A robot hand tilts sideways on this post, which stands on a deck 20 mm below the tilt axis and bears up to 912 N along its height; 50 are needed a year. With y along that axis, a hollow cross turns on it from -17° to 40°: its ears' inner faces lie at y = ±9 mm, its 5 mm axles end in M3 threads, and its two walls, each 3.2 mm thick and together 16.4 mm wide over their outsides, cross 4 mm above the axis and should be stopped just beyond both ends of the range. Twenty-four cord liners come up through the deck on both sides of a 5.2 mm middle bridge, within y = ±4.2 mm, and gather between y = ±3.3 mm at the axis, while an ear of the hand's bracket swings in to 5.3 mm from the post's middle plane, 10 mm below the axis. Out of the deck come four M2.5 screws, at x = ±5.4 and y = ±7.5 mm, which reach 4 mm into the post, and two 2 mm dowels, at x = 0 and y = ±8.2 mm, which stand 3 mm high.

The liners want the middle and the cross wants the outside, so the post becomes two cheeks with a 10 mm gap. Each is 3.8 mm thick at the axis, which leaves 0.2 mm to the cross's ear.

The bracket's ear sets the waist: 10.4 mm wide at 8 mm below the axis and, with the inside corners rounded to 4.5 mm, 10.8 mm at 10 mm. There the ear would touch by 0.1 mm at the extreme, so the controller must stop a little earlier. Below it the cheeks spread to a 17 x 23 mm foot. A 5 mm slot splits each into two legs, and a narrow bridge joins them at the deck, so the liners can fan out on both sides.

At the slotted waist the two cheeks have 2 x 5.6 x 3.8 = 43 mm², so 912 N make 21 MPa. I mill it from 7075, whose strength also suits the M3 axle threads in such thin cheeks.

The tops are gabled, with flats set one degree beyond each end of the range, on which the cross's walls land.

The part in build123d (millimetres):

```python
"""Wrist post. Two slim cheeks on two legs each, gabled for the yaw stops; the liners fan out from between them."""

import math
from build123d import *

PITCH = {1.6: 0.35, 2: 0.4, 2.5: 0.45, 3: 0.5, 4: 0.7}
CUTTER_R = 1.5
DOWEL_D = 2
SEAT_PLAY = 0.02
DOWEL_HOLE = DOWEL_D + SEAT_PLAY
GABLE_R = 3.4
STOP_PLAY = 0.1
YAW_RANGE = (-17, 40)
WRIST_EAR_T = 3
SIDE_PLAY = 0.2
CROSS_DEPTH = 24
CROSS_WALL_Z = 4
AXLE_THREAD = (3, 3.2)
POST_GAP, POST_FOOT, POST_SLOT = 10, (17, 23), (5, -17, -7.5)
POST_SIDE = [(7.5, -1.8), (5.2, -6), (5.2, -10), (8, -14.5)]  # its waist lets the bracket's ears pass when the wrist both yaws and extends
POST_SCREWS, POST_DOWELS = [(x, y) for x in (-5.4, 5.4) for y in (-7.5, 7.5)], [(0, -8.2), (0, 8.2)]
POST_FACE = CROSS_DEPTH / 2 - WRIST_EAR_T - SIDE_PLAY
DECK_TOP = -20
CUT = Mode.SUBTRACT
FOOT = (Align.CENTER, Align.CENTER, Align.MIN)
Y = Vector(0, 1, 0)
Z = Vector(0, 0, 1)


def sin(degrees):
    return math.sin(math.radians(degrees))


def cos(degrees):
    return math.cos(math.radians(degrees))


def polar(r, angle, z=0.0):
    return Vector(r * sin(angle), r * cos(angle), z)


def aim(at, along):
    return Location(Plane(at, z_dir=along))


def mouths(at, along, ahead=0.0):
    """One place or a list of them, with one direction or as many."""
    spots = at if isinstance(at, list) else [at]
    ways = along if isinstance(along, list) else [along] * len(spots)
    return Locations(*(aim(Vector(spot) - way * ahead, way) for spot, way in zip(spots, ways)))


def peg(at, along, d, length, mode=Mode.ADD):
    with mouths(at, along):
        Cylinder(d / 2, length, align=FOOT, mode=mode)


def countersink(at, along, d, across):
    with mouths(at, along, 0.1):
        Cone(across / 2 + 0.1, d / 2, (across - d) / 2 + 0.1, align=FOOT, mode=CUT)


def hole(at, along, d, depth, lead=0.0):
    with mouths(at, along, 0.1):
        Cylinder(d / 2, depth + 0.1, align=FOOT, mode=CUT)
    if lead:
        countersink(at, along, d, d + 2 * lead)


def tapped(at, along, d, depth):
    """A blind thread, and its core hole two pitches deeper."""
    core, floor = (d - PITCH[d]) / 2, depth + 2 * PITCH[d]
    tap = turned([(0, -0.1), (d / 2, -0.1), (d / 2, depth), (core, depth), (core, floor), (0, floor)])
    with mouths(at, along):
        add(tap, mode=CUT)


def level(points, z):
    return [(x, y, z) for x, y in points]


def slab(x, y, z, mode=Mode.ADD):
    with Locations((sum(x) / 2, sum(y) / 2, sum(z) / 2)):
        Box(abs(x[1] - x[0]), abs(y[1] - y[0]), abs(z[1] - z[0]), mode=mode)


def panel(u, v, r=0.0, mode=Mode.ADD):
    with Locations((sum(u) / 2, sum(v) / 2)):
        if r:
            RectangleRounded(abs(u[1] - u[0]), abs(v[1] - v[0]), r, mode=mode)
        else:
            Rectangle(abs(u[1] - u[0]), abs(v[1] - v[0]), mode=mode)


def outline(points, mode=Mode.ADD):
    points = [tuple(p)[:2] for p in points]
    turning = sum(a[0] * b[1] - a[1] * b[0] for a, b in zip(points, points[1:] + points[:1]))
    Polygon(*(points if turning > 0 else points[::-1]), align=None, mode=mode)


def symmetric(half):
    return [*half, *[(-u, v) for u, v in reversed(half)]]


def ease(r=CUTTER_R + 0.1):
    """Rounds the sketch's inside corners to the radius r."""
    offset(amount=r, kind=Kind.INTERSECTION)
    offset(amount=-r)


def turned(profile):
    """A body of revolution about z, from (radius, z) corners."""
    return Solid.revolve(Face(Wire.make_polygon([(r, 0, z) for r, z in profile])), 360, Axis.Z)


def gable(limits, reach, base, r=GABLE_R):
    """A lug about the origin, with a flat on which each end of the range lands; reach and base run from -x to +x."""
    angles = limits[0] - 1, limits[1] + 1
    left, right = ((x, (r - x * sin(a)) / cos(a)) for a, x in zip(angles, reach))
    outline([polar(r, angles[0]), left, *base, right, polar(r, angles[1])])
    Circle(r)


half, depth = POST_FOOT[0] / 2, POST_FOOT[1] / 2
slot_w, slot_low, slot_top = POST_SLOT
with BuildPart() as post:
    with BuildSketch(Plane.XZ):
        gable(YAW_RANGE, (-POST_SIDE[0][0], POST_SIDE[0][0]), symmetric([*POST_SIDE, (half, DECK_TOP)])[::-1], CROSS_WALL_Z - STOP_PLAY)
        ease(4.5)
        panel((-slot_w / 2, slot_w / 2), (slot_low, slot_top), 2.1, CUT)
    extrude(amount=depth, both=True)
    for side in (1, -1):
        slab((-20, 20), (side * POST_FACE, side * 20), (-11, 10), CUT)
        with BuildSketch():
            panel((side * slot_w / 2, side * 30), (-POST_GAP / 2, POST_GAP / 2), 2.1)
        extrude(amount=-30, mode=CUT)
    slab((-20, 20), (-POST_GAP / 2, POST_GAP / 2), (slot_low, 10), CUT)
    peg((0, -depth, 0), Y, AXLE_THREAD[0], 2 * depth, CUT)
    tapped(level(POST_SCREWS, DECK_TOP), Z, 2.5, 4.8)
    hole(level(POST_DOWELS, DECK_TOP), Z, DOWEL_HOLE, 4, 0.2)

result = post.part
```
